- Closes a ball valve's port in a hydraulic jack's aluminium base. In three ports it also holds the valve spring and limits the ball's lift.
- Datum: the floor of the port's spot face, 16.5 mm across.
- Port: M12 x 1, tapped 8.5 mm deep, in the fourth port 20.5 mm. Copper ring 12 x 16 x 1.5 mm on the datum.
- Ball: 5.5 mm, its near side 12.67 mm deep when shut. Lift 1.5 mm.
- Spring: 5 mm outside, 0.3 mm wire, its outer end to be held 7 mm deep.
- In the fourth port an adjusting screw's face lies 12.2 mm deep and may need to come out by 1 mm.
- Oil at up to 99 bar; tightened with 20 N m. It must come out for repairs.
- 16,000 a year.

One plug for all four ports means one setup and one spare. I turn it from free-cutting hexagon bar, 17 mm across flats, and zinc plate it.

The shank is 8.5 mm long under the head. Less the copper ring, its end lies 7 mm deep, where the spring needs its seat. From there a 4 mm stem, 4.17 mm long, guides the spring inside its 4.4 mm bore and ends 1.5 mm short of the closed ball. In the fourth port the same stem ends at 11.17 mm, so the adjusting screw keeps 1 mm of room.

A relief groove under the head lets the thread pull the ring down fully. It leaves 10.4 mm diameter, or 85 mm². Tightening gives about 20 / (0.2 x 0.012) = 8.3 kN and 98 MPa there. Oil at 99 bar over the ring's full 16 mm pushes with 2 kN, so the ring stays clamped.

The part in CadQuery (millimetres):

```python
"""Valve plug. Its stem guides a spring and limits the ball's lift; z = 0 under its head."""

from math import radians, sqrt, tan
import cadquery as cq

EDGE = 0.3
COPPER_RINGS = {12: (16, 1.5), 16: (20, 1.5)}  # DIN 7603 A, bore: outside and thickness
BALL_D = 5.5
VALVE_LIFT = 1.5
VALVE_THREAD = 12
VALVE_PITCH = 1
VALVE_ROOM = 14.5
VALVE_PLUG_AF, VALVE_PLUG_SHANK, VALVE_STEM_D, PLUG_HEAD, PLUG_RELIEF = 17, 8.5, 4, 5, 1.5
INSERT_BORE = 3.6
INSERT_EDGE = 3
BALL_IN_SEAT = INSERT_EDGE - sqrt(BALL_D**2 - INSERT_BORE**2) / 2
BALL_AT = VALVE_ROOM + BALL_IN_SEAT
VALVE_SPRING_AT = VALVE_PLUG_SHANK - COPPER_RINGS[12][1]
VALVE_STEM = BALL_AT - BALL_D / 2 - VALVE_LIFT - VALVE_SPRING_AT


def turned(*corners):
    """A solid of revolution about z, from the (diameter, z) corners of its section."""
    outline = [(d / 2, z) for d, z in corners]
    return cq.Workplane("XZ").polyline(outline).close().revolve(360, (0, 0), (0, 1))


def hexagon(af, z, height):
    """A hexagon head whose upper corners are turned off at 30 degrees."""
    head = cq.Workplane("XY", origin=(0, 0, z)).polygon(6, af / cos30).extrude(height)
    return head.cut(turned((af - 1, z + height), (af + 7, z + height), (af + 7, z + height - 4 * tan(radians(30)))))


cos30 = sqrt(3) / 2
shank, tip = -VALVE_PLUG_SHANK, -VALVE_PLUG_SHANK - VALVE_STEM
relief_d = VALVE_THREAD - 1.6 * VALVE_PITCH
thread_chamfer = 0.7 * VALVE_PITCH

plug = turned(
    (0, 0),
    (relief_d, 0),
    (relief_d, -PLUG_RELIEF),
    (VALVE_THREAD, -PLUG_RELIEF),
    (VALVE_THREAD, shank + thread_chamfer),
    (VALVE_THREAD - 2 * thread_chamfer, shank),
    (VALVE_STEM_D, shank),
    (VALVE_STEM_D, tip + EDGE),
    (VALVE_STEM_D - 2 * EDGE, tip),
    (0, tip),
)

result = plug.union(hexagon(VALVE_PLUG_AF, 0, PLUG_HEAD))
```
